- This section of a heated glue gun takes glue in from below, turns it forward and houses the front of the needle's seal cartridge.
- Datum: needle axis at the front face; y rearward, z up. The front and rear neighbours share this block's section: 65 mm square, its sides sloping in 10° beyond z ±16.
- Front neighbour: flat ground face, 8 mm glue bore, free holes for 4 mm pins at x, z (12, 27) and (-12, -27).
- Rear neighbour at y 34: free hole for a 4 mm pin at (14, 27).
- Cartridge: 16 mm diameter, enters from the rear, front end at y 14.
- Four M6 screws pass at ±24, ±24.
- Heated outlet block at z -32.5: 6 mm port at y 9; 5 mm pins at x, y (15, 7) and (-15, 29); two M8 screws at x ±15, y 18, from above.
- Mains terminal box on the side at x -32.5: M3 screws at y, z (10, 0) and (28, 6.5); M4 earth screw at (22.5, 0).
- Glue at 315 bar, pulsing, 60 °C.
- Volume: 400 a year.

The mounting screws and the cartridge compete for width. A 9 mm hole at x 15 comes within 2.5 mm of the 16 mm cartridge bore. Taken as a ring of that wall, it sees about 119 MPa at 315 bar. It pulses, and aluminium 6061, with a fatigue strength near 100 MPa, would leave little margin, so the block is 303 stainless, milled from bar and passivated.

Glue rises through a 6 mm hole into the 8 mm bore on the axis. Both openings seal with O-rings in face grooves 1.2 mm deep for 1.5 mm cord. I cut both grooves in this block, so the faces opposite stay plain.

The cartridge bore is 20.3 mm deep, 0.3 mm more than the cartridge needs, so that the joint faces close first. A 1 mm chamfer at its mouth leads the cartridge's O-ring in. The joint pins sit tight here, in 3.98 mm holes. Both joint faces are ground; the other features take five milling set-ups.

The part in CadQuery (millimetres):

```python
"""Middle block.

The solid starts at y = 0, but the y places among the constants run from the gun's front face, 44 mm further forward.
"""

import math
import cadquery as cq

M3 = (3, 0.5)
M4 = (4, 0.7)
CORD, GROOVE_W, GROOVE_DEPTH = 1.5, 2, 1.2
END_PLAY = 0.3  # behind what is trapped in a bore, so that the joint faces close first
LEAD_IN = 0.5
BODY = 65
SIDE_BAND, SIDE_BEVEL, CORNER_R, EDGE = 32, 10, 2.5, 0.4
FRONT_L = 44
MIDDLE_L = 34
MIDDLE_Y = FRONT_L
CYLINDER_Y = MIDDLE_Y + MIDDLE_L
STACK_PITCH, STACK_HOLE = 48, 6.4
STACK = [(i * STACK_PITCH / 2, k * STACK_PITCH / 2) for i in (1, -1) for k in (1, -1)]
DOWEL_TIGHT = 3.98
JOINT_DOWELS, CLOCK_DOWEL = [(12, 27), (-12, -27)], (14, 27)
MOUNT_XS, MOUNT_YS = (15, -15), (24, 62)
MOUNT_HOLE, MOUNT_BORE, MOUNT_DEPTH = 9, 14, 5  # for the outlet block's ISO 4762 M8 screws, two here and two in the front neighbour
MOUNT_DOWELS, MOUNT_DOWEL_D = [(15, 51), (-15, 73)], 5  # H7, for the outlet block's two ISO 8734 pins, which hold the gun's tip to 0.1 and the inlet on its port
WET_D = 8
INLET_D, INLET_Y, INLET_RING, JOINT_RING = 6, 53, 9, 13
CARTRIDGE_D = 16
CARTRIDGE_Y = 58
CARTRIDGE_SEAT_L = CYLINDER_Y - CARTRIDGE_Y + END_PLAY
RETAINER_SCREWS = [(37, 6.5), (72, 6.5)]
EARTH = (66.5, 0)
TERMINAL = (54, 0)
DOWEL_HOLE = [(DOWEL_TIGHT, 5.5), (3.8, 6.5)]
MOUNT_DOWEL_HOLE = [(MOUNT_DOWEL_D, 8), (4.8, 9)]
M3_DEPTH = 8
M4_DEPTH = 7.5
FRONT = (0, -1, 0)
REAR = (0, 1, 0)
UP = (0, 0, 1)
DOWN = (0, 0, -1)
FAR = (-1, 0, 0)


def facing(way, at):
    """A workplane whose z points along way."""
    return cq.Workplane(cq.Plane(at, (0, 1, 0) if way[0] else (1, 0, 0), way))


def tap_drill(thread):
    return round(thread[0] - thread[1], 1)


def tapped(thread, depth):
    """The steps of a blind tapped hole, drilled three pitches deeper."""
    return [(thread[0], depth), (tap_drill(thread), round(depth + 3 * thread[1], 1))]


def holes(body, way, points, steps, mouth=0):
    """Stepped holes in the face that looks along way; mouth is their chamfer."""
    (first_d, first_depth), *deeper = steps
    for at in points:
        place = facing(way, at)
        if mouth:
            body = body.copyWorkplane(place).cskHole(first_d, first_d + 2 * mouth, 90, first_depth)
        else:
            body = body.copyWorkplane(place).hole(first_d, first_depth)
        for d, depth in deeper:
            body = body.copyWorkplane(place).hole(d, depth)
    return body


def face_groove_d(ring):
    """The middle diameter of the face groove for an O-ring of that bore; the outer wall grips the ring."""
    return ring + 2 * CORD - GROOVE_W - 0.2


def face_groove(body, way, at, ring):
    return (
        body.copyWorkplane(facing(way, at))
        .circle((face_groove_d(ring) + GROOVE_W) / 2)
        .circle((face_groove_d(ring) - GROOVE_W) / 2)
        .cutBlind(-GROOVE_DEPTH)
    )


def section_corners():
    """The body's outline: (x, z), anticlockwise."""
    half, band = BODY / 2, SIDE_BAND / 2
    top = half - (half - band) * math.tan(math.radians(SIDE_BEVEL))
    near = [(top, -half), (half, -band), (half, band), (top, half)]
    return near + [(-x, -z) for x, z in near]


def block(length):
    """A length of the body's section from y = 0, its end edges broken."""
    return (
        cq.Workplane("XZ")
        .polyline(section_corners())
        .close()
        .extrude(-length)
        .edges("|Y and (<Z or >Z)")
        .fillet(CORNER_R)
        .faces("<Y or >Y")
        .edges()
        .chamfer(EDGE)
    )


def on_end(points, y):
    return [(x, y, z) for x, z in points]


def on_far_side(points, origin_y):
    return [(-BODY / 2, y - origin_y, z) for y, z in points]


def mount_points(y):
    return [(x, y, BODY / 2) for x in MOUNT_XS]


MOUNT_DOWEL_HOLES = [(x, y - MIDDLE_Y, -BODY / 2) for x, y in MOUNT_DOWELS]

part = block(MIDDLE_L)
part = holes(part, FRONT, on_end(STACK, 0), [(STACK_HOLE, MIDDLE_L)])
part = holes(part, UP, mount_points(MOUNT_YS[1] - MIDDLE_Y), [(MOUNT_BORE, MOUNT_DEPTH), (MOUNT_HOLE, BODY)], EDGE)
# Cartridge seat, wet bore and adhesive inlet
part = holes(part, REAR, [(0, MIDDLE_L, 0)], [(CARTRIDGE_D, CARTRIDGE_SEAT_L), (WET_D, MIDDLE_L)], 2 * LEAD_IN)
part = holes(part, DOWN, [(0, INLET_Y - MIDDLE_Y, -BODY / 2)], [(INLET_D, BODY / 2)])
part = face_groove(part, DOWN, (0, INLET_Y - MIDDLE_Y, -BODY / 2), INLET_RING)
part = holes(part, DOWN, MOUNT_DOWEL_HOLES, MOUNT_DOWEL_HOLE, EDGE)
part = face_groove(part, FRONT, (0, 0, 0), JOINT_RING)
part = holes(part, FRONT, on_end(JOINT_DOWELS, 0), DOWEL_HOLE, EDGE)
part = holes(part, REAR, on_end([CLOCK_DOWEL], MIDDLE_L), DOWEL_HOLE, EDGE)
# Fixings under the terminal box
part = holes(part, FAR, on_far_side([TERMINAL, RETAINER_SCREWS[1]], MIDDLE_Y), tapped(M3, M3_DEPTH))
part = holes(part, FAR, on_far_side([EARTH], MIDDLE_Y), tapped(M4, M4_DEPTH))

result = part
```
